This rod joins the piston of a small air cylinder to the slide that it moves. Distances run from the rod's outer tip.

- An M5 joint takes the first 5 mm and an M5 lock nut the next 4 mm. The rod must be held with a spanner while they are tightened.
- A guide with a 6 mm bore and a soft lip seal slides on the rod, anywhere from 16.7 to 52.5 mm. Both go on over the tip.
- The piston's front face sits at 52.9 mm. It is 5.2 mm long with a 4 mm reamed hole, chamfered to 4.6 mm in front and countersunk at 90 degrees to 6 mm behind. Nothing may stand out behind it.
- The joint to the piston must be airtight and permanent.
- Steady load 113 N in push and 85 N in pull, with end blows of about 490 N.
- Damp storage. 4,000 a year.

Damp and a running seal call for stainless steel, so the rod is 304, turned from bar. The sliding length is ground to 5.95 mm, for 0.05 mm of play in the guide.

A spigot of 4.02 mm presses into the piston's hole, which centres and seals it. Its end is then riveted into the countersink as a 5.6 mm head, 0.2 mm below the piston's face. Going by area, a 490 N blow puts 44 MPa on the shoulder and 41 MPa under the head. Spigot and sliding length are ground in one holding, so the piston runs true.

The front end carries 9.6 mm of M5 thread. Two flats, 5 mm across and 3 mm long, follow at 10.5 mm. They run out by 14.3 mm, ahead of the guide's nearest position. The flats and the step behind the thread both end in 30 degree ramps, which lift the seal's lip onto the rod instead of cutting it.

The model, in OpenSCAD:

```openscad
// Rod. Origin: the threaded tip. Before it is riveted, the head's metal stands as a longer spigot.

$fn = 96;

M5 = 5;
LEAD_IN = 0.3; // chamfer of mouths and ends
RAMP = 30; // degrees, of the rod's ramps that the seal passes
STROKE = 30;
BODY_L = 17 + STROKE;
BORE_L = BODY_L - 2.5; // the rear wall is part of the body
ROD_NOMINAL = 6;
COLLAR_REAR = 8.5;
BUMPER_T = 1;
HUB_H = 0.6;
PISTON_RIM_L = BORE_L - COLLAR_REAR - STROKE - 2 * BUMPER_T;
PISTON_L = PISTON_RIM_L + 2 * HUB_H;
PISTON_FRONT = BORE_L - BUMPER_T - PISTON_RIM_L - HUB_H; // retracted
SPIGOT_D = 4;
SPIGOT_PRESS = 0.02; // ground in reamed: the press seals and centres, the rivet head holds
RIVET_D = 5.6;
RIVET_SUNK = 0.2;
ROD_D = ROD_NOMINAL - 0.05;
ROD_OUT = 14; // retracted, from the front face of the cylinder's body to the tip
ROD_END_L = 10.5;
ROD_FLATS = 5;
ROD_FLATS_L = 3; // a ramp follows each
ROD_SHOULDER = ROD_OUT + PISTON_FRONT; // from the tip
ROD_L = ROD_SHOULDER + PISTON_L - RIVET_SUNK;
TIP_CHAMFER = 0.5;

riveted = true;

spigot_r = (SPIGOT_D + SPIGOT_PRESS) / 2;
head_r = RIVET_D / 2;
head_h = head_r - spigot_r;
flats_to = ROD_END_L + ROD_FLATS_L;

function ramp_length(rise, angle = RAMP) = rise / tan(angle);

// The length of spigot that is spread into the rivet head.
function rivet_stock() =
    round(10 * pow(head_r - spigot_r, 2) * (head_r + 2 * spigot_r) / (3 * pow(spigot_r, 2))) / 10;

module turned_rod() {
    spigot_end = ROD_L + rivet_stock();
    end_profile = riveted
        ? [[spigot_r, ROD_L - head_h], [head_r, ROD_L], [0, ROD_L]]
        : [[spigot_r, spigot_end - LEAD_IN], [spigot_r - LEAD_IN, spigot_end], [0, spigot_end]];

    rotate_extrude()
        polygon(concat(
            [
                [0, 0],
                [M5 / 2 - TIP_CHAMFER, 0],
                [M5 / 2, TIP_CHAMFER],
                // the ramp lets the rod seal pass
                [M5 / 2, ROD_END_L],
                [ROD_D / 2, ROD_END_L + ramp_length((ROD_D - M5) / 2)],
                [ROD_D / 2, ROD_SHOULDER],
                [spigot_r, ROD_SHOULDER]
            ],
            end_profile
        ));
}

// spanner flats; each runs out in a ramp, which lifts the seal's lip onto the rod
module flats() {
    rotate([90, 0, 90])
        linear_extrude(2 * ROD_D, center = true)
            for (side = [0, 1])
                mirror([side, 0])
                    polygon([
                        [ROD_FLATS / 2, ROD_END_L],
                        [ROD_D, ROD_END_L],
                        [ROD_D, flats_to + ramp_length(ROD_D - ROD_FLATS / 2)],
                        [ROD_FLATS / 2, flats_to]
                    ]);
}

difference() {
    turned_rod();
    flats();
}
```
